Design the push button that passes a fingertip's press through a controller's housing wall to a small switch on the circuit board inside. Two identical buttons set a vacuum pump's speed.

Depths run inward along the button's axis from the wall's outer face.

- Wall: cast aluminium, 2.5 mm thick, with a plain 3 mm hole square to it.
- Switch: its plunger is on the axis at 3.95 mm depth. It moves 0.25 mm and returns the button.
- Board edge: at 4.2 mm depth, on one side, from 0.9 mm off the axis outward.
- A rib on the wall's inner face passes 2.65 mm from one button's axis. The two axes are 8 mm apart.
- The button goes in from inside, before the board, and must not fall out through the hole.
- It must still stand proud of the wall when pressed.
- Hard press: 20 N.
- Indoor air, up to about 60 °C.
- 8,000 pieces a year.

POM slides in a bare aluminium hole without grease, and at 8,000 a year a part this small suits injection moulding.

The stem is 2.8 mm across at its inner end, 0.1 mm clear of the hole all round. It stands 1.2 mm out of the wall, so 0.95 mm still shows when pressed. Its outer edge is rounded 0.3 mm for the fingertip.

A 4.5 mm flange, 1 mm thick, bears on the wall's inner face. It overlaps the hole by 0.75 mm all round, so the switch cannot push the button out, and it clears the rib by 0.4 mm.

A 1.5 mm pip, 0.45 mm long, reaches the plunger. A flange thick enough to do that itself would end at 3.95 + 0.25 = 4.2 mm when pressed, which leaves less than 0.1 mm to the board's edge. As built, it stops at 3.75 mm. At 20 N the pip's 1.73 mm² end carries 11.6 MPa, and POM yields near 60.

Stem, flange and pip taper 1° away from the flange's outer face, where the mould parts.

CAD program (OpenSCAD, mm):

```openscad
// Button.

$fn = 96;

EDGE = 0.3;
WALL = 2.5;
BUTTON_D = 3;
BUTTON_PROUD = 1.2;
BUTTON_FLANGE = [4.5, 1];
BUTTON_PIP = [1.5, 0.45];

TAPER = 1;         // draft, degrees
EDGE_STEPS = 16;

// radius lost to the draft over a height h
function draft(h) = h * tan(TAPER);

button_r = BUTTON_D / 2 - 0.1;
flange_r = BUTTON_FLANGE[0] / 2;
pip_r = BUTTON_PIP[0] / 2;

flange_z = -WALL - BUTTON_FLANGE[1];
pip_z = flange_z - BUTTON_PIP[1];

// centre of the rounded top edge
edge_z = BUTTON_PROUD - EDGE;
edge_r = button_r - draft(WALL + edge_z) - EDGE / cos(TAPER);

rotate_extrude()
    polygon(concat(
        [
            [0, pip_z],
            [pip_r - draft(BUTTON_PIP[1]), pip_z],
            [pip_r, flange_z],
            [flange_r - draft(BUTTON_FLANGE[1]), flange_z],
            [flange_r, -WALL],
            [button_r, -WALL]
        ],
        [
            for (i = [0 : EDGE_STEPS])
                let (a = TAPER + (90 - TAPER) * i / EDGE_STEPS)
                [edge_r + EDGE * cos(a), edge_z + EDGE * sin(a)]
        ],
        [[0, BUTTON_PROUD]]
    ));
```
